A foam dust filter covers the air slots inside a kiosk's door. Your part holds it there, and comes off with a screwdriver when the foam needs washing. We make 300 kiosks a year, each with one.

Measured from the middle of the slot field, on the door's inner face:
- the slots cover 400 mm across and 50 mm up;
- the foam pad is 450 x 76 x 6 mm, soft and open-celled;
- four M3 standoffs at (±215, ±28) pass through the pad and end 4.8 mm off the door.

The part should press the pad evenly enough that no air slips round its edge, and block as little of the flow, about 15 l/s, as it can. It carries only the foam's spring. Dry air at room temperature.

The standoffs set the distance at the four screws: there the plate squeezes the 6 mm pad to 4.8 mm. It is laser-cut from 1 mm galvanised sheet and bent along both long edges, with no coating.

The outline matches the pad, 450 x 76 mm. That leaves a rim of 11 mm above and below and 24 mm at the ends, which presses the foam all round the slots. The bends round off the outer 2 mm of the long rims, and the other 9 mm is flat.

Without flanges, the long rims wouldn't. Soft foam squeezed by a fifth pushes back with about 2 kPa, which is 0.022 N/mm on an 11 mm rim. To carry that over the 430 mm between screws, a flat strip 1 mm thick (I = 0.92 mm⁴) would have to bow 5 × 0.022 × 430⁴ / (384 × 210,000 × 0.92) = 51 mm, and the whole squeeze is only 1.2 mm. So a flat rim would give way until the foam at mid-length is slack, and air could slip round it. Both long edges therefore have a flange 10 mm high over all, bent away from the foam and running from end to end. That raises I to 181 mm⁴ and cuts the bow to about 0.26 mm, which leaves the foam at mid-length squeezed by 0.9 mm. The flanges' free corners are rounded to R5, for the hands that take the frame off. With the door closed, the flanges stay 5 mm clear of the parts behind.

One long window would let the pad bulge inward at mid-length. I divide it into four windows of 96 x 54 mm with 6 mm bars between them. Together they span 402 mm, slightly more than the slot field, and the three bars hide only 18 mm of it. Four 3.4 mm holes take the screws.

CAD program (FreeCAD, mm):

```python
"""Filter frame. Its origin is in the middle of the face that presses the foam, 4.8 mm off the door's inner face; y points up and z away from the door."""

import FreeCAD as App
import Part
from FreeCAD import Vector

CLEAR = {2: 2.4, 3: 3.4, 4: 4.5, 8: 9}
VENT_L = 50
FILTER_W = 410
FILTER_H = 76
FILTER_FRAME_T = 1
FILTER_FLANGE = 10  # over all; keeps the long rims straight between the screws
FILTER_RIM = 20
FILTER_SCREWS = [(x * (FILTER_W + FILTER_RIM) / 2, z * (FILTER_H / 2 - 10)) for x in (-1, 1) for z in (-1, 1)]

t, y = FILTER_FRAME_T, FILTER_H / 2
x_end = FILTER_W / 2 + FILTER_RIM

# the bent sheet, with an inside radius of one thickness
section = [
    (-y, FILTER_FLANGE), (-y, 0), (y, 0), (y, FILTER_FLANGE),
    (y - t, FILTER_FLANGE), (y - t, t), (-y + t, t), (-y + t, FILTER_FLANGE),
]
points = [Vector(-x_end, py, pz) for py, pz in section]
frame = Part.Face(Part.makePolygon(points + points[:1])).extrude(Vector(2 * x_end, 0, 0))
for z, radius in ((t, t), (0, 2 * t)):
    bends = [e for e in frame.Edges if abs(e.CenterOfMass.x) < 0.01 and abs(e.CenterOfMass.z - z) < 0.01]
    frame = frame.makeFillet(radius, bends)

# the flanges' free corners
corners = [
    e for e in frame.Edges
    if abs(abs(e.CenterOfMass.x) - x_end) < 0.01 and abs(e.CenterOfMass.z - FILTER_FLANGE) < 0.01
]
frame = frame.makeFillet(5, corners)

window = Part.makeBox(96, VENT_L + 4, t, Vector(-96 / 2, -(VENT_L + 4) / 2, 0))
window = window.makeFillet(4, [e for e in window.Edges if abs(e.CenterOfMass.z - t / 2) < 0.01])
cuts = [window.translated(Vector((i - 1.5) * 102, 0, 0)) for i in range(4)]
cuts += [Part.makeCylinder(CLEAR[3] / 2, t, Vector(sx, sy, 0)) for sx, sy in FILTER_SCREWS]

result = frame.cut(cuts)
Part.show(result)
```
